- Datum: the crossing of shoulder pitch axis (x, outward) and roll axis (z, rearward). The seam with the front half is z = 0.
- Job: rear half of the fork between a robot's torso and upper arm, for either side.
- Pitch horn: disc 20 mm across, flats 17 apart, outer face at x = -41.1; four M2 threads on a 14 mm circle. The head of its centre screw, 5.7 mm across, stands 1.65 mm out of that face.
- Bush: bore 28.3 mm, from x = -37.5 to -30.4. The fork's foot stays outside it.
- Roll horn: same disc, threads and centre screw, z = 19.4 to 22.4.
- Upper arm: 36.4 mm wide, radius 17.5 about the roll axis. Beyond about 20 mm from that axis it slowly widens.
- Front half: threaded posts at x = -23.3, y = ±12, ending 17 mm in front of the seam. Its face is glossy.
- Arm's lead: three 1.3 mm cores side by side. It passes the pitch horn at one flat on the left arm and at the other on the right, and runs through the hub into the front half.
- Load: 1.86 N m stall about either axis.
- 20,000 a year.

Stall puts 1.86 / (4 x 0.007) = 66 N on each horn screw, so I mould this half in tough PC-ABS.

A round cheek, radius 22.5 mm at the seam, bends into the foot as one form. Its inner face lies 19.4 mm from the seam, 1.2 mm clear of the arm, or 0.9 mm at the rim, where the arm begins to widen. The roll horn sits in a 3 mm deep pocket with flats, and its screws clamp 2 mm of plastic.

The half hub is 28 mm across. This piece carries the whole web for the pitch horn, about 1.9 mm thick, so all four screws hold in one moulding: 66 / (2 x 1.85) = 18 MPa of bearing stress. These holes lie across the mould's pull and need side cores. An opening 15.4 mm wide in the foot lets a driver reach the screws.

Two hollow posts reach 18 mm in front of the seam and take the closing screws from behind. The glossy half then needs only short bosses.

The part in build123d (millimetres):

```python
"""Shoulder back. It is built with z rearward, as in the brief, and then mirrored in the seam: in the finished solid z points forward, and the cheek lies at negative z."""

import math
from functools import cache
from build123d import *

SHOULDER_X = 98
WALL = 2
RIB = 1.2
DRAFT, CORE_DRAFT = 2, 0.75  # outer faces; ribs, bosses and seats
LEAD_IN = 0.4
BOSS_D, PILOT_D, PILOT_DEPTH = 4.4, 1.7, 8.5  # for 2.2 tapping screws
WELL_BOSS_D, WELL_D, CLEAR_D = 7, 4.5, 2.4  # sunk heads of M2 and 2.2 screws
SPIGOT, TAPPER_SEAT = 1, 3  # a boss enters its mate so far; the screw's head bears here
CORE_D = 1.3
LEAD_W, LEAD_NOTCH = 3 * CORE_D, 2.7  # a servo lead's width, and half the height of its notch
GRIP, GRIP_T, GRIP_MOUTH = CORE_D - 0.2, 1.15, 1  # a slot that pinches a lead, the rib that has it, and its lead-in
SERVO_FACE = 16
SERVO_PLAY = 0.2
HORN_D = 20
HORN_FLATS = 17
HORN_T = 3
HORN_PCD = 14
HORN_HOLES = [(x * HORN_PCD / 8 ** 0.5, y * HORN_PCD / 8 ** 0.5) for x in (-1, 1) for y in (-1, 1)]
CASE_HALF = SERVO_FACE + SERVO_PLAY + WALL  # a shell round a servo
CHEEK_IN = CASE_HALF + 1.2  # inner face of every fork
HORN_TOP = CHEEK_IN + HORN_T
HORN_SEAT = HORN_TOP + WALL  # heads of the horn screws
HUB_D = 28
FORK_HALF, FORK_BASE, FORK_THROAT = 31, -29, -20.5
FORK_CHEEK_R, FORK_ROUND = 22.5, 20  # the cheek's edge rounds over from this height
FORK_OUTLINES = [[(0, 0, r), neck, corner, *[(x, -y, radius) for x, y, radius in (corner, neck)]] for r, neck, corner in (
    (FORK_CHEEK_R, (-15, 27, -6), (FORK_BASE + 4, 19.5, 4)), (FORK_CHEEK_R, (-19, 23, -6), (FORK_BASE + 4, 13, 4)), (19, (-17.5, 20, -6.5), (-20.5, 9.5, 4)))]
FORK_CROWN = (18, 1.2)  # the low dome on each cheek: radius, height
FORK_SCREWS, FORK_JOIN = [(-23.3, y) for y in (-12, 12)], 18  # the bosses meet so far in front of the seam
FORK_GRIP = (3.5, 22.5)  # here the left arm's lead enters the hollow front cheek (y, z); the right arm's has a slot at -y
FORK_PORT = 7.7  # half width and height of the driver's way through the foot to the pitch horn's screws
PITCH_SERVO_X = 34.5


def belt(circles, inset=0.0, z=0.0):
    """The face inside a belt drawn round circles (x, y, radius), moved in by inset."""
    rims = [(Vector(x, y, z), r - inset) for x, y, r in circles]
    normals = []
    for (a, ra), (b, rb) in zip(rims, rims[1:] + rims[:1]):
        turn = math.atan2((b - a).Y, (b - a).X) - math.acos((ra - rb) / (b - a).length)
        normals.append(Vector(math.cos(turn), math.sin(turn)))
    edges = []
    for k, (centre, r) in enumerate(rims):
        before, after, (next_centre, next_r) = normals[k - 1], normals[k], rims[(k + 1) % len(rims)]
        edges.append(Edge.make_tangent_arc(centre + before * r, Vector(-before.Y, before.X), centre + after * r))
        edges.append(Edge.make_line(centre + after * r, next_centre + after * next_r))
    return Face(Wire(edges))


def oblong(x0, x1, y0, y1, r):
    """The outline of a rectangle with round corners."""
    return [(x1 - r, y1 - r, r), (x0 + r, y1 - r, r), (x0 + r, y0 + r, r), (x1 - r, y0 + r, r)]


def centred(w, h, r, x=0, y=0):
    return oblong(x - w / 2, x + w / 2, y - h / 2, y + h / 2, r)


def pad(outline, z0, z1, inset=0.0, draft=DRAFT, edge=0.0):
    """An outline at z0, drawn up to z1 with draft, its top edge rounded."""
    with BuildPart() as block:
        extrude(belt(outline, inset, z0), z1 - z0, dir=(0, 0, 1), taper=draft)
        if edge:
            fillet(block.faces().sort_by(Axis.Z)[-1].edges(), edge)
    return block.solid()


def hanging(outline, z0, z1, inset=0.0, draft=CORE_DRAFT, edge=0.0):
    """A pad that has its outline at z0 and grows toward z1: a rib under a wall, or a recess sunk from above."""
    return pad(outline, -z1, -z0, inset - (z1 - z0) * math.tan(math.radians(draft)), draft, edge).mirror(Plane.XY)


def cushion(foot, waist, face, z0, z1, z2, fullness, inset=0.0, draft=1):
    """A half body that narrows from the outline foot at z0 toward waist, and from z1 rounds over into the flat outline face at z2."""
    top, stop = z2 - inset, math.radians(81)
    steps, rises = round(6.5 * (z1 - z0) / (top - z1)), [math.sin(stop * k / 9) for k in range(10)]
    overs = [1 - math.sqrt(1 - rise ** fullness) for rise in rises]
    levels = [(z0 + (z1 - z0) * k / steps, 0) for k in range(steps)] + [(z1 + (top - z1) * rise / rises[-1], over / overs[-1]) for rise, over in zip(rises, overs)]
    sections = []
    for z, over in levels:
        outline = [[a + (b - a) * ((z - z0) / (z2 - z0)) ** 2 + (c - b) * over for a, b, c in zip(*circles)] for circles in zip(foot, waist, face)]
        sections.append(belt(outline, inset + (z - z0) * math.tan(math.radians(draft)), z))
    with BuildPart() as half:
        loft(sections)
    return half.solid()


def turned(profile, at=(0, 0)):
    """A solid of revolution about z from (radius, z) points."""
    with BuildPart() as body:
        with BuildSketch(Plane.XZ.shift_origin((at[0], 0, 0)).offset(-at[1])):
            with BuildLine():
                Polyline(*profile, close=True)
            make_face()
        revolve(axis=Axis((*at, 0), (0, 0, 1)))
    return body.solid()


def arch(radius, x0, x1):
    """The upper half of a cylinder along x."""
    return Solid.make_cylinder(radius, x1 - x0, Plane((x0, 0, 0), (0, 1, 0), (1, 0, 0)), 180)


PIN_TAPER = math.tan(math.radians(CORE_DRAFT))


def boss(at, d, z0, z1=70):
    """A round boss that is d across at its free end z0."""
    return turned([(0, z0), (d / 2, z0), (d / 2 + abs(z1 - z0) * PIN_TAPER, z1), (0, z1)], at)


def pilot(at, z0, way=1, depth=PILOT_DEPTH, d=PILOT_D):
    """A blind hole with a lead-in, from the face z0 upward or downward."""
    taper = depth * PIN_TAPER / 2
    return turned([(0, z0 - way * 0.2), (d / 2 + 0.25, z0 - way * 0.2), (d / 2 + 0.25, z0), (d / 2 + taper, z0 + way * LEAD_IN),
                   (d / 2 - taper, z0 + way * depth), (0, z0 + way * depth)], at)


def well(at, z0, seat, top=70, d=WELL_D, clear=CLEAR_D):
    """A screw's clearance hole from z0 to its seat, and the well of its head."""
    return turned([(0, z0 - 0.1), (clear / 2, z0 - 0.1), (clear / 2, seat), (d / 2, seat), (d / 2 + (top - seat) * PIN_TAPER, top), (0, top)], at)


def screw_joint(points, head_side, beyond=0, top=70, depth=PILOT_DEPTH):
    """Bosses, their ends and holes where a tapping screw joins two halves: the boss that takes its thread enters a socket in the boss under its head.
    That one is hollow and reaches so far beyond the seam, so that the other is short and cored down to its wall."""
    if head_side:
        z = -beyond
        sockets = [turned([(0, z - 1), (BOSS_D / 2 + 0.3, z - 1), (BOSS_D / 2 + 0.1, z + SPIGOT), (0, z + SPIGOT)], at) for at in points]
        ends = [boss(at, WELL_BOSS_D - 0.1, z, 0) for at in points if beyond]
        return [boss(at, WELL_BOSS_D, z, top) for at in points], ends, sockets + [well(at, z, z + TAPPER_SEAT) for at in points]
    foot = beyond - SPIGOT
    ends = [turned([(0, foot), (BOSS_D / 2 - 0.2, foot), (BOSS_D / 2 - 0.05, beyond), (0, beyond)], at) for at in points]
    return [boss(at, BOSS_D, beyond, top) for at in points], ends, [pilot(at, foot, 1, depth) for at in points]


def core_pin(start, way, d, depth, beyond=0):
    """A tapered pin that is d across in the middle of its hole, and reaches so far beyond the hole's mouth."""
    tip, length = d / 2 - depth / 2 * PIN_TAPER, depth + beyond
    return Solid.make_cone(tip, tip + length * PIN_TAPER, length, Plane(Vector(start) + Vector(way) * depth, z_dir=-Vector(way)))


def rib(x0, x1, y0, y1, z0=0, z1=40):
    return hanging(oblong(x0, x1, y0, y1, 0.4), z0, z1, draft=0.6)


def window(outline, top=CHEEK_IN, parting=0):
    """An opening that runs out through the parting plane."""
    return pad(outline, parting - 2, top, draft=CORE_DRAFT)


def grip_slot(leads=1):
    """The slot that pinches leads which run along y through the origin; they are pressed in from -z."""
    half, r = leads * LEAD_W / 2 + 0.1, GRIP / 2
    side = [(r - half * PIN_TAPER, half), (r + half * PIN_TAPER, -half), (r + LEAD_IN, -half - GRIP_MOUTH - 0.2)]
    with BuildPart() as slot:
        with BuildSketch(Plane.XZ):
            Polygon(*side[::-1], *[(-x, z) for x, z in side], align=None)
        extrude(amount=1.5, both=True)
    return slot.solid()


def horn_shape(z0, z1, grow=0.0, draft=0.0):
    """The outline of horn and idler: a disc with two flats."""
    with BuildPart() as shape:
        with BuildSketch(Plane.XY.offset(z0)):
            Circle(HORN_D / 2 + grow)
            Rectangle(2 * HORN_D, HORN_FLATS + 2 * grow, mode=Mode.INTERSECT)
        extrude(amount=z1 - z0, taper=draft)
    return shape.solid()


def cheek_seat(top, driven, at=Location()):
    """Boss and holes by which a fork's cheek, top high, takes a horn with four screws, or an idler in a thin ring, on four ribs."""
    ring = horn_shape(-36, -CHEEK_IN, 1.9 if driven else 1.5, CORE_DRAFT).mirror(Plane.XY)
    pocket, lead_in = horn_shape(CHEEK_IN - 1, HORN_TOP if driven else top - WALL, 0.1, CORE_DRAFT), horn_shape(CHEEK_IN - 0.3, CHEEK_IN + 0.4, 0.7, 45)
    if driven:
        holes = [pocket] + [pad(centred(w, h, 1), HORN_TOP - 1, top - WALL, draft=CORE_DRAFT) for w, h in ((HORN_D - 1.5, 3), (3, HORN_FLATS - 1))]
        holes += [boss((0, 0), 6.6, top - WALL, HORN_TOP - 1)] + [well(hole, HORN_TOP, HORN_SEAT) for hole in HORN_HOLES]
    else:
        holes = [pocket - [turn * rib(HORN_PCD / 2 - 0.5, HORN_D, -0.5, 0.5, HORN_TOP) for turn in PolarLocations(0, 4)]]
    return at * ring, [at * hole for hole in (lead_in, *holes)]


@cache
def fork_skin(inset=0.0):
    """Cheek and foot are one form: the round cheek narrows to a neck, and bends over into the oval foot."""
    radius, rise = FORK_CROWN
    with BuildPart() as skin:
        add(cushion(*FORK_OUTLINES, 0, FORK_ROUND, FORK_HALF, 3.5, inset))
        if not inset:
            with BuildSketch(Plane.XZ):
                with BuildLine():
                    TangentArc((0, FORK_HALF + rise), (radius, FORK_HALF), tangent=(1, 0))
                    Polyline((radius, FORK_HALF), (0, FORK_HALF), (0, FORK_HALF + rise))
                make_face()
            revolve(axis=Axis.Z)
    return skin.solid()


def fork_half(driven):
    """Half of a shoulder fork: a round cheek, the foot and half of the hub. The driven half has the whole web, to which the pitch horn is screwed.
    In the other, the arm's lead rises through the foot and passes a grip into the hollow cheek, where its loop rolls round the idler's ring."""
    tip, near, far = (PITCH_SERVO_X + z - SHOULDER_X for z in (CHEEK_IN - 0.5, HORN_TOP + 0.1, HORN_SEAT - 0.05))
    flat, bore, lead_in = HORN_FLATS / 2, HUB_D / 2 - WALL, HORN_D / 2 + 0.1 + LEAD_IN
    seat, seat_holes = cheek_seat(FORK_HALF, driven)
    bosses, spigots, holes = screw_joint(FORK_SCREWS, driven, FORK_JOIN, FORK_HALF, FORK_HALF - FORK_JOIN - WALL)
    outside = pad(centred(80, 80, 2), CHEEK_IN + 1, 40) - fork_skin(WALL / 2)
    bosses = [post - outside for post in bosses]
    half, foot = (BOSS_D / 2, 0) if driven else (RIB / 2, FORK_JOIN + 1)
    ties = [rib(FORK_BASE, x, y - half, y + half, foot) for x, y in FORK_SCREWS]

    def slab(x0, x1, y):
        return pad(oblong(x0, x1, -y, y, 0.3), 0, 20, draft=0.55)

    with BuildPart() as fork:
        add(fork_skin())
        add(arch(HUB_D / 2, tip - 1, FORK_BASE + 1.5) & slab(tip, 0, 20))
        add(fork_skin(WALL) - [seat, rib(FORK_THROAT - (WALL - 0.3 if driven else GRIP_T), FORK_THROAT + 0.1, -30, 30), *ties], mode=Mode.SUBTRACT)
        add(window(oblong(FORK_THROAT, 40, -40, 40, 2)), mode=Mode.SUBTRACT)
        add(arch(bore, tip, FORK_THROAT) & (slab(far if driven else near - 0.3, FORK_BASE, 20) + slab(far + 1, FORK_BASE + WALL + 0.6, 8.8)), mode=Mode.SUBTRACT)
        pocket = arch(HORN_D / 2 + 0.1, tip - 2, far) + Solid.make_cone(lead_in + 1, lead_in - 1, 2, Plane((tip - 1, 0, 0), (0, 1, 0), (1, 0, 0)), 180)
        add(pocket & slab(tip - 2, near, flat + 0.15), mode=Mode.SUBTRACT)
        for s in (-1, 1):  # the arm's lead passes the horn at its flat
            add(window(oblong(tip - 2, far + 2, *sorted((s * flat, s * 16)), 1), LEAD_NOTCH), mode=Mode.SUBTRACT)
        if driven:
            add(window(centred(9, 2 * FORK_PORT, 1, FORK_THROAT), FORK_PORT), mode=Mode.SUBTRACT)
            add((arch(bore - 0.3, tip, FORK_BASE) & slab(near, far, flat - 0.2)).mirror(Plane.XY))
        else:
            add(window(centred(5, 2 * FORK_SCREWS[1][1] + WELL_BOSS_D + 0.4, 1, FORK_THROAT), FORK_JOIN + 0.5), mode=Mode.SUBTRACT)
            grip_y, grip_z = FORK_GRIP
            add(window(centred(5, 2 * grip_y + FORK_PORT, 1, FORK_THROAT), grip_z - LEAD_W / 2 - GRIP_MOUTH), mode=Mode.SUBTRACT)
            add([Pos(FORK_THROAT - GRIP_T / 2, s * grip_y, grip_z) * Rot(0, 0, 90) * grip_slot() for s in (-1, 1)], mode=Mode.SUBTRACT)
        add(bosses if driven else bosses + spigots)
        add(seat_holes + holes, mode=Mode.SUBTRACT)
    return mirror(fork.part, Plane.XY) if driven else fork.part


WEB_HOLES = [((PITCH_SERVO_X + HORN_TOP - SHOULDER_X - 0.1, y, z), (1, 0, 0), d, WALL + d / 2)
             for d, places in ((6.5, [(0, 0)]), (CLEAR_D, HORN_HOLES)) for y, z in places]
shell = fork_half(True)
holes = WEB_HOLES

with BuildPart() as piece:
    add(shell)
    add([core_pin(*hole) for hole in holes], mode=Mode.SUBTRACT)

result = piece.part
```
